Where an arm leaves the drone's body, spray and wash water must stay out. The arm is 38 mm round with four flats 35 mm across. It passes through the middle of a 44 mm round hole in the plastic shell.

The shell is in two halves that part at the arm's axis, so each half brings half of the hole. Its wall is 2.3 mm thick and leans inward by 2 degrees both above and below the parting line. For the first 8 mm above that line the upper half is rebated to about 1 mm at the hole. The arm is held elsewhere; this piece closes the gap, carries no flight load, and must let the arm slide through when it is changed. Expect sun, farm chemicals and vibration. Six per aircraft, 18,000 a year.

A soft ring that the two shell halves trap needs no fastener. I choose EPDM for sun and water, soft at 40 Shore A, compression moulded, with the mould parted through the ring's axis and a slide for the bore.

The bore copies the arm's section, round with four flats, but 0.6 mm smaller: 37.4 mm round and 34.4 mm across the flats. A round bore would leave gaps at the flats. Between arm and hole there are 3 mm for the rubber at the round parts.

Outside runs a groove 44.6 mm across that takes the wall. Over the hole's 22 mm radius the wall's lean shifts it by 0.8 mm, so 2.3 mm of wall needs 3.1 mm; the groove is 3.4 mm wide. The outer flange is 49 mm across and covers the hole's edge by 2.5 mm, with a sloped face toward the weather. The inner flange is 47 mm, enough to keep the ring from being pulled out with the arm.

The wall lies loose in the groove, so only the bore and the groove's floor can keep water out. With exactly the sizes of arm and hole, nothing would squeeze the rubber, and an arm slightly under size or a hole slightly over would leave a gap. With the bore 0.6 mm smaller and the groove's floor 0.6 mm larger, the shell squeezes 3.6 mm of rubber into 3 mm at the round parts, by 17%. Each ring then pushes the upper half up by about 40 N (0.4 MPa on 44 x 2.3 mm), and the six by 240 N, which two hands can press down while the shell is screwed shut; rubber of the usual 60 Shore A would push twice as hard. So tight a ring holds the arm while the shell is shut. To change an arm, the upper half comes off anyway, for the arm's clamp screws lie under it; that frees the ring, and the arm slides through with soapy water in the bore.

The part in CadQuery (millimetres):

```python
"""Arm collar."""

import cadquery as cq

ARM_HOLE = 44
INNER_D = 38
INNER_FLATS = 35
TIGHT = 0.3  # a side, by which the bore is smaller than the arm and the groove's floor larger than the hole


def arm_section(grow=0):
    """The inner arm's outside, round with four flats, grown all round."""
    return (
        cq.Sketch()
        .circle(INNER_D / 2 + grow)
        .rect(INNER_FLATS + 2 * grow, INNER_FLATS + 2 * grow, mode="i")
    )


bore = cq.Workplane("YZ").placeSketch(arm_section(-TIGHT)).extrude(10, both=True)

collar = (
    cq.Workplane("XY")
    .polyline([(-6, 0), (-6, 23.5), (-3.4, 23.5), (-3.4, ARM_HOLE / 2 + TIGHT), (0, ARM_HOLE / 2 + TIGHT), (0, 24.5), (2, 24.5), (4, 21.5), (4, 0)])
    .close()
    .revolve(360, (0, 0, 0), (1, 0, 0))
    .cut(bore)
)

result = collar
```
